Inside a toy robot, one part closes the battery tray and carries the main circuit board and the radio antenna behind it; 50,000 a year. Datum is the tray's centre, on its open face. The tray's pocket is 54 x 36 mm, with bosses for 2.6 mm screws at (0, ±22). The board, 60 x 48 mm, has its near face 8 mm away and 2 mm screws at (±26.5, -10.5) and (±26.5, 30.5); its solder tails stand out by 1.8 mm. The self-adhesive antenna is 30 x 7 mm and should stay well clear of the 34 mm wide cell. Three 1.3 mm battery wires leave the tray at x 27 and must not pull on their solder joints when the robot is opened. It all has to survive an 850 mm drop.

Closing the tray and carrying the board could be two parts, but they share the same place, and one moulding saves a tool and some screws. It is a 1.5 mm plate in black ABS with four posts that hold the board at 8 mm.

Only two screws on the middle line hold it, while the board's posts stand 26.5 mm out. In a drop the plate would flap, so ribs 4.2 mm high run from post to post, and two more run lengthwise past both screws. With the plate they end at 5.7 mm, just short of the solder tails at 6.2.

At the top the plate is drawn out into a tab for the antenna, centred at y 38.5. Its lower edge is then 18 mm from the cell. At x 32 a hook takes the battery wires. They are pressed through a slit of 1.1 mm, narrower than a wire, and bend there, so that the plate takes part of a tug. How much still reaches the solder is to be tested. The plate's flat face is the parting line.

The part in OpenSCAD (millimetres):

```openscad
// Battery clamp.

$fn = 96;

THIN = 1.5;  // inner mouldings
RIB = 1.2;
DRAFT = 0.6;  // bosses, ribs and bores
SHELL_SCREW_HOLE = 3;
BOARD_SCREW_D = 2;
BOARD_SCREW_PILOT = 1.6;
BOARD_SCREW_BOSS = 4.4;
POCKET_W = 36;
POCKET_T = 10;
POCKET_Z = 43;
CRADLE_Y = -28;
CLAMP_Y = CRADLE_Y + THIN + POCKET_T;
CLAMP_SCREWS = [[0, POCKET_Z - 22], [0, POCKET_Z + 22]];
CLAMP_RIB_X = 4;
CLAMP_RIB_W = 1.4;
CLAMP_RIB_H = 4.2;
// holds the battery wires just outside the board's edge
HOOK_X = 32;
HOOK_W = 3;
HOOK_H = 6;
HOOK_WALL = 2;
HOOK_SLIT = 1.1;
MAIN_Y = -8.5;
MAIN_Z = 53;
MAIN_W = 60;
MAIN_SCREWS = [for (sx = [-1, 1], sz = [-1, 1]) [sx * 26.5, sz * 20.5]];
ANTENNA_W = 30;
ANTENNA_H = 7;
ANTENNA_Z = 81.5;

posts = [for (p = MAIN_SCREWS) [p[0], MAIN_Z + p[1] - POCKET_Z]];
screws = [for (p = CLAMP_SCREWS) [p[0], p[1] - POCKET_Z]];
top = MAIN_Y - CLAMP_Y;
low = -POCKET_W / 2 - 1.7;
high = ANTENNA_Z + ANTENNA_H / 2 + 0.5 - POCKET_Z;
eps = 0.01;

module rounded(w, h, r) {
    offset(r = r) square([w - 2 * r, h - 2 * r], center = true);
}

// A cored hole: d across at its tip, growing upward over its length.
module bore(d, long, draft = DRAFT) {
    cylinder(h = long + eps, r1 = d / 2, r2 = d / 2 + (long + eps) * tan(draft));
}

// A boss standing on the plate: d across at its tip, growing toward its root.
module boss(d) {
    long = top - THIN + eps;
    translate([0, 0, THIN - eps])
        cylinder(h = long, r1 = d / 2 + long * tan(DRAFT), r2 = d / 2);
}

// The cored hole of a thread-forming screw, with its lead-in.
module pilot(deep) {
    bottom = BOARD_SCREW_PILOT - 2 * (deep - BOARD_SCREW_D) * tan(DRAFT);
    translate([0, 0, top - deep]) bore(bottom, deep);
    translate([0, 0, top - 0.5]) bore(BOARD_SCREW_PILOT - 0.2, 0.5, 42);
}

// A drafted rib on the plate, w by l at its root.
module rib(w, l) {
    high = CLAMP_RIB_H + eps;
    in = 2 * high * tan(DRAFT);
    translate([0, 0, THIN - eps])
        linear_extrude(height = high, scale = [(w - in) / w, (l - in) / l])
            square([w, l], center = true);
}

module outline() {
    difference() {
        union() {
            translate([0, (low + posts[1][1] + 4) / 2])
                rounded(MAIN_W - 1, posts[1][1] + 4 - low, 3);
            translate([0, high - 8])
                rounded(ANTENNA_W + 4, 16, 3);  // carries the antenna
            rounded(2 * (CLAMP_RIB_X + CLAMP_RIB_W), screws[1][1] - screws[0][1] + 8, 1);
            translate([HOOK_X, 0])
                rounded(HOOK_W + 2 * HOOK_WALL, HOOK_H + 2 * HOOK_WALL, 1.5);
        }
        for (p = screws)
            translate(p) circle(d = SHELL_SCREW_HOLE);
        translate([HOOK_X, 0]) {  // the cell's wires are pressed in through its slit
            rounded(HOOK_W, HOOK_H, 1);
            translate([0, -HOOK_SLIT / 2]) square([2 * HOOK_W, HOOK_SLIT]);
        }
    }
}

module clamp() {
    rib_l = posts[1][1] - screws[0][1] + 3;
    difference() {
        union() {
            linear_extrude(height = THIN) outline();
            // ribs from post to post
            for (i = [0, 1])
                translate([0, posts[i][1], 0]) rib(2 * posts[2][0], CLAMP_RIB_W);
            // and past both screws
            for (hand = [-1, 1])
                translate([hand * CLAMP_RIB_X, posts[1][1] - rib_l / 2, 0])
                    rib(CLAMP_RIB_W, rib_l);
            for (p = posts)
                translate(p) boss(BOARD_SCREW_BOSS);
        }
        for (p = posts)
            translate(p) pilot(top - RIB);
    }
}

clamp();
```
